Two M4 countersunk screws hold a hinge fitting on the outside of a drone's carbon arm, a tube of 40 mm with a 37 mm bore, whose wall is too thin for threads; a backing inside must give them their hold, together with a bond. The screws pass 4.2 mm holes in line, 16 and 53 mm from the tube's end, and their tips reach to 11.4 mm from its axis, while motor leads need everything within 10 mm of the axis. At full thrust the hinge pin presses on the fitting with about 1,100 N, 11 mm beyond the tube's end, which pries the fitting's far end off the tube; the arm vibrates throughout its life, and 30,000 backings are needed a year.

A 1.5 mm carbon wall needs its load spread, so the backing is a curved shell 55 mm long and 3 mm thick that lies against the bore, with 0.12 mm left for adhesive. Two 10 mm bosses at the 37 mm pitch of the screws carry brass M4 inserts.

The inserts go in from the inner side, into 5 mm holes that step down to 4.3 mm. The screws therefore pull them against the step, and the knurl doesn't hold alone. Everything stops 10.5 mm from the tube's axis, which leaves the leads their way and still covers the screw tips.

I mould it in PA6-GF30 for stiffness under the screws. The ends of the shell lean by 0.5 mm so that it leaves the mould, and the gate sits at one end, clear of the bonded back.

The part in CadQuery (millimetres):

```python
"""Root backing. x runs along the tube's axis, with x = 0 level with the hinge pin, 11 mm outside the tube's end; y points to the heads of the screws."""

import cadquery as cq

DRAFT = 0.6  # degrees, on the bosses
TUBE_BORE = 37
ROOT_SCREWS = (27, 64)
BACKING_FOOT = 10.5
BACKING_END = 9

x0, x1, bore = ROOT_SCREWS[0] - BACKING_END, ROOT_SCREWS[1] + BACKING_END, TUBE_BORE / 2 - 0.12
screws = [(0, x) for x in ROOT_SCREWS]
foot = cq.Workplane("ZX", origin=(0, BACKING_FOOT, 0))  # sketch in z and x

bosses = (
    foot.pushPoints(screws)
    .circle(10 / 2)
    .extrude(bore - BACKING_FOOT, taper=-DRAFT)
    .intersect(cq.Workplane("YZ", origin=(x0, 0, 0)).circle(bore - 1).extrude(x1 - x0))
)

shell = (
    cq.Workplane("XZ")
    .polyline([(x0, bore - 3), (x0 + 0.5, bore), (x1 - 0.5, bore), (x1, bore - 3)])
    .close()
    .revolve(360, (0, 0, 0), (1, 0, 0))
)

above_foot = (
    cq.Workplane("XY")
    .box(x1 + 1, bore, 2 * bore + 2, centered=(False, False, True))
    .translate((0, BACKING_FOOT, 0))
)

backing = (
    shell.union(bosses)
    .intersect(above_foot)
    .copyWorkplane(foot)
    .pushPoints(screws)
    .circle(5 / 2)
    .cutBlind(6)
    .copyWorkplane(foot)
    .pushPoints(screws)
    .circle(4.3 / 2)
    .cutBlind(20 - BACKING_FOOT)
)

result = backing
```
